A hand knob lets the user of an engraving mill set an axis with the power off. It goes on a 5 mm steel shaft with a flat 0.5 mm deep along its last 9 mm; the shaft stands 10 to 12.5 mm out of a fixed face, which the knob must not rub. Turning takes about 0.06 N m between dusty fingers. Under power the knob spins with the screw at up to 375 rpm beside the user's hands, so nothing may stick out. It must come off with a hex key when the screw is drawn for service. Each machine has three, 1,800 a year in all.

At 20 mm across, the head needs only 0.06 / 0.01 = 6 N at its rim. A shallow diamond knurl, 0.25 mm deep, gives dusty fingers a grip without being rough on a hand that touches it while it spins.

A round part in these numbers is turned from 6061 bar, reamed, knurled and parted off. Tumbling takes off the burrs before it is anodised.

Behind the head is a 15 mm neck for the M4 set screw. The shaft's flat is 2 mm from the axis and the screw is 5 mm long, so it ends at 7 mm, half a millimetre inside the neck's surface, and nothing sticks out. It sits 5 mm from the neck's end, which falls on the flat with either length of shaft.

The bore is 5.02 mm for a sliding fit and 12 mm deep. The longer shaft enters 11 mm when the knob stands 1.5 mm off the face.

CAD program (CadQuery, mm):

```python
"""Knob. Knurled on its head; z = 0 is the end of the neck."""

import math
import cadquery as cq

EDGE = 0.4  # chamfer on the neck's end and at the bore's mouth
REAM_STOCK, REAM_RUN_OUT = 0.2, 0.6  # a reamer's drill is so much smaller and deeper
KNOB_D, KNOB_L, KNOB_HEAD, KNOB_NECK_D, KNOB_EDGE = 20, 20, 10.5, 15, 1
KNOB_BORE, KNOB_BORE_L, KNOB_SET_Z, KNOB_ROOT_R = 5.02, 12, 5, 0.5
KNURL_TEETH, KNURL_DEPTH, KNURL_SLANT = 48, 0.25, 20  # diamond knurl
SIDES = (-1, 1)


def reamed_hole(d, depth, lead_in):
    """The room of a blind reamed hole and of its drill, from z = 0 up."""
    r, drill = d / 2, round(d - REAM_STOCK, 1) / 2
    return turned((0, 0), (r + lead_in, 0), (r, lead_in), (r, depth), (drill, depth),
                  (drill, depth + REAM_RUN_OUT), (0, depth + REAM_RUN_OUT))


def turned(*outline):
    """A round body from its (radius, z) outline."""
    return cq.Workplane("XZ").polyline(outline).close().revolve(360, (0, 0, 0), (0, 1, 0))


neck, head, shoulder = KNOB_NECK_D / 2, KNOB_D / 2, KNOB_L - KNOB_HEAD
p = turned((0, 0), (neck - EDGE, 0), (neck, EDGE), (neck, shoulder), (head - KNOB_EDGE, shoulder), (head, shoulder + KNOB_EDGE),
           (head, KNOB_L - KNOB_EDGE), (head - KNOB_EDGE, KNOB_L), (0, KNOB_L))
p = (
    p.edges("%CIRCLE")
    .filter(lambda e: abs(e.radius() - neck) < 1e-4 and abs(e.Center().z - shoulder) < 1e-4)
    .fillet(KNOB_ROOT_R)
)

for hand in SIDES:
    groove = (
        cq.Workplane("XY")
        .box(1, 1, KNOB_D)
        .rotate((0, 0, 0), (0, 0, 1), 45)
        .rotate((0, 0, 0), (1, 0, 0), hand * KNURL_SLANT)
        .val()
    )
    grooves = (
        cq.Workplane("XY", origin=(0, 0, KNOB_L - KNOB_HEAD / 2))
        .polarArray(head - KNURL_DEPTH + 1 / math.sqrt(2), 0, 360, KNURL_TEETH)
        .eachpoint(lambda loc: groove.moved(loc), True)
        .vals()
    )
    p = cq.Workplane(obj=p.val().cut(*grooves).clean())

p = p.cut(reamed_hole(KNOB_BORE, KNOB_BORE_L, EDGE))
p = p.cut(cq.Workplane("YZ", origin=(neck, 0, KNOB_SET_Z)).circle(4 / 2).extrude(-neck))  # M4 set screw

result = p
```
